A drone's rotor arm folds sideways for transport, and a catch on the swinging half must lock it by itself when it opens out and release it by thumb. With the joint face and the arm's axis as datum, the catch turns on a Ø3 pin 8 mm ahead of the face and 19.5 mm off the axis, in a 6.4 mm slot whose floor lies 15 mm off the axis, and grips the back of a ramped flange on the fixed half that is 8 mm thick and ends 21 mm off the axis. A Ø4 spring 22 mm ahead of the face reaches out to 23.5 mm off the axis and presses with 2.8 N locked and 7 N open; the catch holds up to 700 N, outdoors, and 1,600 are needed a year.

A hook behind the flange carries the 700 N, and the pin lies almost in line with that pull, so little of the load tries to open it. The catch is milled from 6061 flat, 6 mm thick, which leaves 0.4 mm of play in the slot.

The bar between hook and pin passes outside the flange, 5.6 mm from the line of pull, and is 5 mm deep. Tension of 23 MPa and bending of 157 MPa add up to 180 MPa, against 276 MPa at yield.

The hook overlaps the flange by 2.6 mm. Its face leans 11° to wedge out play. The line from the pin to the flange's edge leans 5°, so a face that leans only as much comes no nearer as the catch swings in: passing 16.13 mm from the pin's centre, with the edge at 16.07 mm, it would leave 0.06 mm of play. This face passes at 16.0 mm, or 16.03 mm with the pin's clearance taken up, and then wedges at about 4°, below the friction angle of about 8.5°. At 700 N the slope pushes the hook outwards with about 50 N and friction holds up to 105 N, so the face must stay free of grease. The tail runs to 32 mm for the thumb. The spring sits in a Ø4.3 seat, 2.1 mm deep, drilled afterwards in a jig. With the arm folded, a shoulder between hook and pin rests on the swinging half and keeps the spring in place.

The model, in CadQuery:

```python
"""Fold catch. X runs ahead from the joint face; the arm's axis lies at Y = 0, Z = 3, and the catch on its -Y side."""

import cadquery as cq

RUNNING = 0.05
FOLD_SIZE = 30
FLANGE = 8
CATCH_PIVOT = (8, -19.5)
CATCH_PIN_D = 3
CATCH_THICK = 6
TOOTH = -21
CATCH_TAIL = 32
SPRING_SEAT_D = 4.3
CATCH_SPRING = (4, 0.45, 10)
CATCH_SPRING_AT = (22, -13.5)


def catch_outline():
    """The hook's face leans 11 degrees, passes 16.0 from the pin's centre and wedges the play out; with the arm folded, the shoulder between hook and pin rests on the swinging half and keeps the spring seated."""
    (x, y), hook, bar, rest = CATCH_PIVOT, 0.1 - FLANGE, TOOTH - 0.4, -FOLD_SIZE / 2 - 0.4
    return [(hook - 5.4, bar - 6.4, 2), (x + 3, bar - 6.4), (CATCH_TAIL, bar - 4.6, 2), (CATCH_TAIL, bar), (x + 5, bar, 2), (x + 2.5, y + 3.6, 2), (x - 6.5, rest),
            (x - 6.5, bar - 1.4, 2), (hook + 0.24, bar - 1.4, 1.7), (hook - 0.61, TOOTH + 2.6), (hook - 1.9, TOOTH + 2.6), (hook - 5.4, bar)]


corners = catch_outline()
catch = cq.Workplane("XY").polyline([c[:2] for c in corners]).close().extrude(CATCH_THICK)
for x, y, *radius in corners:
    if radius:
        catch = catch.edges(cq.selectors.NearestToPointSelector((x, y, CATCH_THICK / 2))).fillet(radius[0])

pin_hole = cq.Workplane("XY").center(*CATCH_PIVOT).circle((CATCH_PIN_D + RUNNING) / 2).extrude(CATCH_THICK)
spring_seat = (
    cq.Workplane("XZ", origin=(CATCH_SPRING_AT[0], CATCH_SPRING_AT[1], CATCH_THICK / 2))
    .circle(SPRING_SEAT_D / 2)
    .extrude(CATCH_SPRING[2])
)

result = catch.cut(pin_hole).cut(spring_seat)
```
